Drives the outermost of three concentric shafts in a robot's forearm. Datum: the rear face of that shaft's ball bearing; distances run to the rear.
- Shaft: 50 mm diameter, ends at 24 mm, with a key 8 mm wide that stands 2 mm proud. The gear stays on for life.
- The bearing's inner ring is about 60 mm across its shoulder. A fixed plate with a 73 mm bore covers the first 4 mm.
- It also carries the next shaft's bearing, 35 × 55 × 10 mm, from 25 to 35 mm. That shaft's 46 mm hub comes in from the rear.
- Meshes with a 37-tooth pinion of module 2, from 58 to 72 mm, 114 mm away. Another gear turns from 75 mm on.
- Passes through a 164 mm bore when fitted.
- 45 N m peak, 1,900 rpm, grease. 400 a year.

Module and centre distance give 77 teeth and a 158 mm tip circle, 3 mm clear all round in the 164 mm bore. The rim is 14 mm wide and ends 3 mm short of the next gear.

The hub does three jobs in a row. First comes a 50 mm bore with 0.08 mm of interference on the shaft, backed by the key. Then a 55 mm seat for the inner shaft's bearing, with a snap-ring groove behind it. Then a 58 mm bore that clears the turning hub by 6 mm.

The low key matters. Its keyway's floor lies 27.2 mm from the axis, but the square corners reach 27.49 mm, and so does the bearing seat: as drawn, the broach has no room to spare and any extra depth marks the seat. Before it is made, set the floor to 27.1 mm, +0.1/0, and round the broach's corners by 0.2 mm. They then reach 27.47 mm at most, and the broach runs right through without marking the seat.

Outside, the hub is 70 mm and clears the plate by 1.5 mm. Its last millimetre is 58 mm, so it touches only the bearing's inner ring.

16MnCr5, turned, hobbed and case-hardened, with a ground bore.

CAD program (CadQuery, mm):

```python
"""Gear of the outermost shaft. z = 0 is its toothed rear face and z runs forward, so the brief's datum lies at z = 72."""

import math
import cadquery as cq

PRESS = 0.02
K5 = 0.011

CASE_FRONT = -168
WRIST_MODULE = 2
WRIST_GEAR_TEETH = 77
ROOT = -CASE_FRONT
ROOT_BEARING = ROOT - 5

LEAD = 0.5
KEY_WIDTH, KEY_HEIGHT, KEY_SUNK = 8, 5, 3
CLIP_FLOOR, CLIP_THICK = 56.3, 1.5  # snap ring SB 55


def tips(module, teeth):
    return module * (teeth + 2)


def tooth_gap(module, teeth):
    """One gap of an involute wheel as a hob with round tips leaves it, centred on +x."""
    pitch, press, round_r = module * teeth / 2, math.radians(20), 0.38 * module
    half = math.pi * module / 4 + BACKLASH * module / 2
    deep = 1.25 * module - round_r
    aside = half - deep * math.tan(press) - round_r / math.cos(press)

    def rolled(u, v, slope):
        """Where the hob's point, u aside and v under its pitch line, cuts the wheel."""
        roll = (v / slope - u) / pitch
        x, y = pitch - v, u + roll * pitch
        return x * math.cos(roll) + y * math.sin(roll), y * math.cos(roll) - x * math.sin(roll)

    flank_start = deep + round_r * math.sin(press)
    root = [rolled(aside + round_r * math.cos(a), deep + round_r * math.sin(a), math.tan(a)) for a in (math.radians(a) for a in (89, 60, 40, 28, 20))]
    flank = [rolled(half - v * math.tan(press), v, math.tan(press)) for v in (flank_start - k * 0.42 * module for k in range(6))]
    lower_root = [(x, -y) for x, y in reversed(root)]
    lower_flank = [(x, -y) for x, y in reversed(flank)]
    far, out = pitch + 2 * module, flank[-1][1]
    return (
        cq.Workplane("XY", origin=(0, 0, -0.5))
        .moveTo(*root[0])
        .spline(root[1:], includeCurrent=True)
        .spline(flank[1:], includeCurrent=True)
        .lineTo(far, out)
        .lineTo(far, -out)
        .lineTo(*lower_flank[0])
        .spline(lower_flank[1:], includeCurrent=True)
        .spline(lower_root[1:], includeCurrent=True)
        .close()
    )


BACKLASH = 0.02
J4_TEETH_AT = 91
WRIST_WIDTH = 14
J5_BEARING = 128

LENGTH = ROOT_BEARING - J4_TEETH_AT
CLIP_FACE = J5_BEARING - J4_TEETH_AT
SEAT_START, SEAT_END = CLIP_FACE - 5, CLIP_FACE + 10
WHEEL_R = tips(WRIST_MODULE, WRIST_GEAR_TEETH) / 2
SEAT_R = (55 - K5) / 2
BORE_R = (50 - 3 * PRESS) / 2

# The turned piece, with every outer corner broken
profile = [
    (WHEEL_R - LEAD, 0),
    (WHEEL_R, LEAD),
    (WHEEL_R, WRIST_WIDTH - LEAD),
    (WHEEL_R - LEAD, WRIST_WIDTH),
    (35, WRIST_WIDTH),
    (35, LENGTH - 1 - LEAD),
    (35 - LEAD, LENGTH - 1),
    (29, LENGTH - 1),
    (29, LENGTH - LEAD),
    (29 - LEAD, LENGTH),
    (BORE_R + LEAD, LENGTH),
    (BORE_R, LENGTH - LEAD),
    (BORE_R, SEAT_END + LEAD),
    (BORE_R + LEAD, SEAT_END),
    (SEAT_R, SEAT_END),
    (SEAT_R, SEAT_START + LEAD),
    (SEAT_R + LEAD, SEAT_START),
    (29, SEAT_START),
    (29, LEAD),
    (29 + LEAD, 0),
]
body = cq.Workplane("XZ").polyline(profile).close().revolve(360, (0, 0, 0), (0, 1, 0))

# Groove of the retaining ring
groove_width = CLIP_THICK + 0.1
groove = cq.Workplane("XY", origin=(0, 0, CLIP_FACE - groove_width)).circle(CLIP_FLOOR / 2).extrude(groove_width)
body = body.cut(groove)

# Teeth
gap = tooth_gap(WRIST_MODULE, WRIST_GEAR_TEETH).extrude(WRIST_WIDTH + 1).val()
gaps = (
    cq.Workplane("XY")
    .polarArray(0, 180 / WRIST_GEAR_TEETH, 360, WRIST_GEAR_TEETH)
    .eachpoint(lambda loc: gap.moved(loc), True)
)
body = body.cut(gaps)

# Keyway
key_top = 50 / 2 - KEY_SUNK + KEY_HEIGHT + 0.2
keyway = cq.Workplane("XY", origin=(0, 0, -1)).box(key_top, KEY_WIDTH, LENGTH + 2, centered=(False, True, False))
result = body.cut(keyway)
```
